- Carries the weight of a monitor arm where it turns on the link below it, and keeps the two castings apart.
- Datum: the elbow's upright axis.
- Below: the link's flat top, 49 mm across, with a bore that opens to 31 mm at the face. Toward the stand's pole the flat ends 19.4 mm from the axis, and the top falls away at 12.5°.
- Above: the flat underside of the arm's knuckle, a strip 33 mm wide that crosses the axis. Its shaft is 27.9 mm across and flares with a 3 mm radius into that underside, to 33.9 mm. A slot 21 mm wide splits the strip's front, from 15.3 mm ahead of the axis.
- A circlip under the link allows the two faces to part by 3.6 mm at most. Some of this must remain as play.
- Load: 150 N down while turning slowly by hand. Bushes take all bending.
- Dry, indoors, no greasing; 50,000 a year.

The bore has to clear the shaft's flared root, or the knuckle would ride on the radius instead of the flat. At 34.2 mm it passes the 33.9 mm root with 0.15 mm all round.

The outside is 46 mm, which keeps it 1.5 mm inside the link's round edge. Toward the pole it overhangs the flat by 3.6 mm, and 2.3 mm of its width still rests there. The knuckle covers only the rear of the ring and, beside the slot, two patches in front: about 340 mm². With the arm straight out from the link, 60 mm² of this lies over the slope, so 150 N presses on 280 mm² with about 0.54 MPa, still little for acetal.

A thickness of 3 mm leaves 0.6 mm of play at the circlip: the arm turns freely but cannot lift noticeably.

Acetal slides on bare or painted metal without grease and holds its size. A plain flat ring is moulded in a simple tool, gated at the rim so that both faces stay clean.

The model, in FreeCAD:

```python
"""Elbow ring."""

import FreeCAD as App
import Part
from FreeCAD import Vector

ELBOW_RING = (34.2, 46, 3)


def make_ring(bore, d, h):
    return Part.makeCylinder(d / 2, h).cut(Part.makeCylinder(bore / 2, h))


result = make_ring(*ELBOW_RING)
Part.show(result)
```
